- The lid under a small steering servo. It closes the motor room and takes the heads of the screws that hold the case together.
- Datum: middle of the finished underside, x toward the output, z up. The case above starts at z 2.5, 40.4 x 20.4 mm outside and 38 x 18 mm inside, with a corner post round each screw.
- Four 2 mm screws at ±17.65, ±7.65; heads 3.2 mm across and 1.2 high, which must not stand out below.
- Motor at x -10.2: 15.2 mm end cap at z 3.2, a 5 mm boss down to z 2.2, solder tags at y ±5.5 down to z 1.7, and a 4 mm capacitor at x -15.4 down to z 1.4. It is glued, and a hard knock may free it.
- Soft lead sleeve in the end wall at +x: neck 5.6 mm wide, to be pressed up to z 2.5. Its inner collar is 7.6 mm wide and reaches down to z 1.7.
- Splashes and grit from below.
- Yearly need: 100,000.

The motor's capacitor reaches down to z 1.4, below the seam, so the lid is a shallow tray with a floor 1.2 mm thick. It is moulded in PA6-GF30, with 1 degree of draft outside.

A lip 1 mm high and 0.9 mm thick fits inside the case with 0.05 mm of play a side. It locates the lid and makes grit turn a corner. The lip is cut away at the sleeve, where the collar needs its room, and the lid's edge presses on the neck.

The screw heads sit in 3.4 mm counterbores on a seat at z 1.7, which leaves 0.8 mm of plastic under each head. The corners round them are relieved by 0.35 mm, and the heads still lie 0.15 mm inside that face.

Two ribs, 0.9 mm thick, end 0.25 mm under the motor's end cap. They carry nothing in normal use, and catch the motor if its glue lets go. The capacitor has only 0.2 mm to the floor, and on a plain floor it would land 0.05 mm before the motor meets the ribs. So the floor has a pocket 4.6 mm across and 0.2 mm deep under the capacitor, at x -15.4, which leaves 1 mm of plastic and keeps the capacitor 0.15 mm clear when the motor drops. The pocket gives the capacitor 0.3 mm of room all round; at 5 mm across it would undercut the rounded edge of the tray's floor.

CAD program (build123d, mm):

```python
"""Bottom cover."""

import math
from functools import cache
from build123d import *

CASE_L, CASE_W, CASE_R = 40, 20, 1  # at the upper seam
LOWER_SEAM, UPPER_SEAM = 2.5, 23.7
SEAM_EDGE, BLEND = 0.12, 0.3  # broken edges at the seams; rounded edges elsewhere
DRAFT = 0.5
BOSS_DRAFT = 1
LEAD = 0.3
SMALL_LEAD = 0.2
CLEAR = 0.2
END_PLAY = 0.25
WALL = 1.2
RIB = 0.9
LIP_H, LIP_T, LIP_PLAY = 1, 0.9, 0.05  # lips that locate the covers
SCREW_X, SCREW_Y = 17.65, 7.65  # case screws
POST_R = 2.1
POST_BLEND = 0.45
FLARE = (UPPER_SEAM - LOWER_SEAM) * math.tan(math.radians(DRAFT))  # the middle case widens toward its open end
END_WALL_X = CASE_L / 2 + FLARE
STAGES = [(0.3, 10, 50, 0.4, 1), (0.3, 12, 48, 0.4, 2.2), (0.3, 12, 48, 0.4, 1.6), (0.4, 13, 42, 0.4, 3)]
CENTRES = [module * (pinion + wheel) / 2 for module, pinion, wheel, *_ in STAGES]
OUTPUT_X = 9.8
CENTRE_X = OUTPUT_X - CENTRES[3]
MOTOR_X = CENTRE_X - CENTRES[0]
MOTOR_D = 17
MOTOR_L = 18
MOTOR_Z = 21.2
SEAT_W = 2
MOTOR_END = MOTOR_Z - MOTOR_L
CAP_X, CAP_POCKET_D, CAP_POCKET_DEPTH = -5.2, 4.6, 0.2  # the motor's capacitor, from the motor's axis, and the pocket under it
CORNER_RELIEF, CORNER_DEPTH = 4.6, 0.35
SCREW_HOLE = 2.1
HEAD_SEAT = 1.7
HEAD_BORE = 3.4
ANCHOR_SIZE = (7.6, 4.4)  # the inner collar, which takes a pull on the ribbon
SCREWS = [(sx * SCREW_X, sy * SCREW_Y) for sx in (-1, 1) for sy in (-1, 1)]


def lean(height, draft=DRAFT):
    return abs(height) * math.tan(math.radians(draft))


def top_edges(builder):
    return builder.faces().sort_by(Axis.Z)[-1].edges()


def bottom_edges(builder):
    return builder.faces().sort_by(Axis.Z)[0].edges()


def plate(length, width, radius=0, x=0, y=0):
    with BuildSketch() as outline:
        with Locations((x, y)):
            if radius:
                RectangleRounded(length, width, radius)
            else:
                Rectangle(length, width)
    return outline.sketch


def drafted(sketch, start, end, draft=DRAFT, blend=0):
    """A sketch drawn from one height to another, narrowing on the way; blend rounds its far edge."""
    with BuildPart() as solid:
        extrude(Plane.XY.offset(start) * sketch, abs(end - start), dir=(0, 0, math.copysign(1, end - start)), taper=draft)
        if blend:
            fillet(top_edges(solid) if end > start else bottom_edges(solid), blend)
    return solid.part


def turned(*points, x=0, y=0):
    """A round solid through (diameter, height) points, about an upright axis."""
    with BuildPart() as solid:
        with BuildSketch(Plane.XZ):
            Polygon((0, points[0][1]), *[(d / 2, z) for d, z in points if d], (0, points[-1][1]), align=None)
        revolve(axis=Axis.Z)
    return Pos(x, y) * solid.part


def boss(d, tip, root, x=0, y=0, draft=BOSS_DRAFT):
    """A drafted round boss or core pin, d across at its tip."""
    return turned((d, tip), (d + 2 * lean(tip - root, draft), root), x=x, y=y)


def room_outline(wall, post_r, inset=0, blend=POST_BLEND):
    """The inside of the case between its four corner posts."""
    with BuildSketch() as outline:
        Rectangle(CASE_L - 2 * (wall + inset), CASE_W - 2 * (wall + inset))
        with GridLocations(2 * SCREW_X + CASE_W, 2 * SCREW_Y + CASE_W, 2, 2):
            RectangleRounded(CASE_W + 2 * (post_r + inset), CASE_W + 2 * (post_r + inset), post_r + inset, mode=Mode.SUBTRACT)
        fillet(outline.vertices().group_by(lambda v: min(CASE_L / 2 - abs(v.X), CASE_W / 2 - abs(v.Y)))[0], blend)
    return outline.sketch


def inside_lip(wall, post_r, inset=0):
    return room_outline(wall, post_r, inset + LIP_PLAY + LIP_T, BLEND)


def lip(wall, post_r, seam, inset=0):
    """A lip on a seam, with a lead-in, that fits the room of the case piece above it."""
    with BuildPart() as ring:
        add(drafted(room_outline(wall, post_r, inset + LIP_PLAY), seam, seam + LIP_H, 0))
        chamfer(top_edges(ring), LEAD)
        add(drafted(inside_lip(wall, post_r, inset), seam, seam + LIP_H, 0), mode=Mode.SUBTRACT)
    return ring.part


@cache
def make_bottom_cover():
    with BuildPart() as cover:
        add(drafted(plate(2 * END_WALL_X, CASE_W + 2 * FLARE, CASE_R + FLARE), LOWER_SEAM, 0, BOSS_DRAFT, BLEND))
        chamfer(top_edges(cover), SEAM_EDGE)
        # corners relieved round the screws
        with BuildSketch():
            with GridLocations(2 * END_WALL_X, CASE_W + 2 * FLARE, 2, 2):
                RectangleRounded(2 * CORNER_RELIEF, 2 * CORNER_RELIEF, HEAD_BORE / 2)
        extrude(amount=CORNER_DEPTH, mode=Mode.SUBTRACT)
        # tray and lip, which is open at the strain relief
        add(lip(WALL, POST_R, LOWER_SEAM, -FLARE))
        add(drafted(inside_lip(WALL, POST_R, -FLARE), LOWER_SEAM, WALL, 0, SMALL_LEAD), mode=Mode.SUBTRACT)
        with Locations((END_WALL_X - WALL, 0, WALL)):
            Box(2 * WALL, ANCHOR_SIZE[0] + 2 * CLEAR, 2 * LOWER_SEAM, align=(Align.MAX, Align.CENTER, Align.MIN), mode=Mode.SUBTRACT)
        # ribs that catch the motor if a knock breaks its glue
        for side in (-1, 1):
            add(drafted(plate(RIB, SEAT_W, x=MOTOR_X, y=side * (MOTOR_D - SEAT_W) / 2), WALL, MOTOR_END - END_PLAY, BOSS_DRAFT))
        # pocket that keeps the capacitor off the floor when the ribs catch the motor
        add(boss(CAP_POCKET_D, WALL - CAP_POCKET_DEPTH, WALL, x=MOTOR_X + CAP_X), mode=Mode.SUBTRACT)
        # counterbores
        for x, y in SCREWS:
            add(boss(HEAD_BORE, HEAD_SEAT, 0, x, y), mode=Mode.SUBTRACT)
            add(boss(SCREW_HOLE + CLEAR, HEAD_SEAT, LOWER_SEAM, x, y), mode=Mode.SUBTRACT)
    return cover.part


result = make_bottom_cover()
```
